Syringe barrels in a benchtop pump are held down by a rubber pad on this arm, with up to 10 N, 26 mm from the axis of a 5 mm post. The post has a flat 1.6 mm from its axis, facing along the arm, and the arm is gripped there between a nut below and a knob with a 13 mm face above. The nut is 19 mm across and bears on the arm with a 14 mm hub, 1.5 mm high. Measured from the deck, the arm's underside at the post travels from Z 44.3 to 76.3, while the barrels' tops lie between 27.9 and 57.9; the pad hangs 6.5 mm down and snaps by a 4.8 mm stem into 2 mm sheet. The block below is 37.5 mm high as far as 9.3 mm from the post, then falls away at 40 degrees. Make 1,500 a year, to be wiped with ethanol.

The pad must touch the smallest barrel at the bottom of the travel and clear the largest at the top. That asks for a drop of 9.9 to 11.9 mm between hub and pad seat, and I take 11.

The pad's stem fixes the sheet at 2 mm. The arm is laser-cut from S355, bent and painted. A 60 degree crank starts 10.5 mm from the post, beyond the knob's face and the nut's edge at 9.5 mm, which it passes with just over 1 mm to spare, and the level part begins at about 17 mm. There the block has already fallen to Z 31.2, and the arm's underside at its lowest is at 33.3.

A D-shaped hole, 5.3 mm with its flat at 1.75, keeps the arm pointing with the post. As the flat lies square across the arm, it can also be fitted the other way up.

At the hole, 10 N x 26 mm on a section 16.7 mm wide gives 23 MPa, far below the steel's yield of 355. It is 22 mm wide, with a rounded hub and an upturned tip.

The part in CadQuery (millimetres):

```python
"""Clamp arm. Points along X; z = 0 is the hub's underside."""

import math
import cadquery as cq

ARM_FLAT = 1.75
ARM_W, ARM_T, ARM_R, ARM_CORNER, ARM_HOLE = 22, 2, 2, 3, 5.3
ARM_HUB, ARM_DROP, ARM_CRANK, ARM_TOE, ARM_TIP, ARM_TIP_ANGLE = 10.5, 11, 60, 32, 7, 35
PAD_AT = 26
PAD_STEM = 4.8


def tan(degrees):
    return math.tan(math.radians(degrees))


def fillet_bends(body, corners, radius):
    """Round the edges across the arm that pass through the (x, z) corners."""
    return (
        body.edges("|Y")
        .filter(lambda e: any(math.hypot(e.Center().x - x, e.Center().z - z) < 0.01 for x, z in corners))
        .fillet(radius)
    )


# The arm's middle line: hub, crank, toe and upturned tip
half = ARM_T / 2
high, low, tip = half, half - ARM_DROP, math.radians(ARM_TIP_ANGLE)
foot = ARM_HUB + ARM_DROP / tan(ARM_CRANK)
tip_x, tip_z = ARM_TOE + ARM_TIP * math.cos(tip), low + ARM_TIP * math.sin(tip)

# Sharp corners of the sheet's two sides, at the hub, foot and toe bends
crank_shift, toe_shift = half * tan(ARM_CRANK / 2), half * tan(ARM_TIP_ANGLE / 2)
upper = [
    (ARM_HUB + crank_shift, high + half),
    (foot + crank_shift, low + half),
    (ARM_TOE - toe_shift, low + half),
]
lower = [
    (ARM_HUB - crank_shift, high - half),
    (foot - crank_shift, low - half),
    (ARM_TOE + toe_shift, low - half),
]
tip_end = [
    (tip_x - half * math.sin(tip), tip_z + half * math.cos(tip)),
    (tip_x + half * math.sin(tip), tip_z - half * math.cos(tip)),
]

arm = (
    cq.Workplane("XZ")
    .polyline([(0, ARM_T)] + upper + tip_end + lower[::-1] + [(0, 0)])
    .close()
    .extrude(ARM_W / 2, both=True)
)
arm = fillet_bends(arm, [lower[0], upper[1], upper[2]], ARM_R)
arm = fillet_bends(arm, [upper[0], lower[1], lower[2]], ARM_R + ARM_T)

# Tip corners
arm = (
    arm.edges("%LINE")
    .filter(lambda e: abs(e.Length() - ARM_T) < 0.01 and e.Center().x > ARM_TOE)
    .fillet(ARM_CORNER)
)

# Round hub end
hub = (
    cq.Workplane("XY")
    .moveTo(0, -ARM_W / 2)
    .threePointArc((-ARM_W / 2, 0), (0, ARM_W / 2))
    .close()
    .extrude(ARM_T)
)

# Hub hole with a flat
flat_y = math.sqrt((ARM_HOLE / 2) ** 2 - ARM_FLAT**2)
hub_hole = (
    cq.Workplane("XY")
    .moveTo(ARM_FLAT, -flat_y)
    .threePointArc((-ARM_HOLE / 2, 0), (ARM_FLAT, flat_y))
    .close()
    .extrude(ARM_T)
)

pad_hole = (
    cq.Workplane("XY", origin=(PAD_AT, 0, ARM_T - ARM_DROP))
    .circle(PAD_STEM / 2)
    .extrude(-(ARM_T + 1))
)

result = arm.union(hub).cut(hub_hole).cut(pad_hole)
```
